- End stop for a robot's main joints: a lug on the moving link strikes it if the control fails.
- It stands in a machined seat, Ø22 and 20 deep, with an M6 thread in the floor. Datum: the face round the seat.
- Over it goes a bought polyurethane bush, 22 × 32 × 17 long, which rests on that face, must stay on, and is renewed after a crash.
- The lug covers everything from 3 or 4 mm above the face to beyond the post's end.
- Force: 12.7 kN sideways at the drive's peak torque; a crash at speed adds to it.
- The post must survive and be removable with hand tools.
- Four go into each robot, so 1,200 a year.

Bending at the mouth of the seat decides. Once the bush is squashed 3 mm, the lug meets the post's head, 18.5 mm up. The section there is Ø22 with a 6.6 hole, about 1,037 mm³, so 12,700 × 18.5 / 1,037 = 227 MPa. Heat-treated 42CrMo4 leaves a reserve for the crash itself, which still has to be tested.

The post is turned from bar in one piece. The shank fits the seat over its full 20 mm, so the seat carries the side load and the screw only holds the post down. A Ø26 × 3 head above the 17 mm bush keeps it on, yet stays inside the bush's Ø32, so the rubber is struck first.

An M6 × 40 screw passes through the middle. Its counterbore ends 11 mm above the face, which keeps the highly stressed section nearly solid.

The part in OpenSCAD (millimetres):

```openscad
// Stop post.

$fn = 96;

FIT = 0.03;
CLEARANCE = 6.6;    // M6
COUNTERBORE = 11;   // M6, ISO4762
POST_D = 22;
POST_SEAT = 20;
POST_HEAD = [26, 3];    // diameter, thickness
POST_HEIGHT = 20;
POST_GRIP = 31;
POST_CHAMFER = 1;

POST_R = (POST_D - FIT) / 2;
POST_HEAD_R = POST_HEAD[0] / 2;
POST_HEAD_Z = POST_HEIGHT - POST_HEAD[1];
POST_SCREW_Z = POST_GRIP - POST_SEAT;

POST_PROFILE = [
    [CLEARANCE / 2, -POST_SEAT],
    [POST_R - POST_CHAMFER, -POST_SEAT],
    [POST_R, -POST_SEAT + POST_CHAMFER],
    [POST_R, POST_HEAD_Z],
    [POST_HEAD_R, POST_HEAD_Z],
    [POST_HEAD_R, POST_HEIGHT - POST_CHAMFER],
    [POST_HEAD_R - POST_CHAMFER, POST_HEIGHT],
    [COUNTERBORE / 2, POST_HEIGHT],
    [COUNTERBORE / 2, POST_SCREW_Z],
    [CLEARANCE / 2, POST_SCREW_Z]
];

module post() {
    rotate_extrude()
        polygon(POST_PROFILE);
}

post();
```
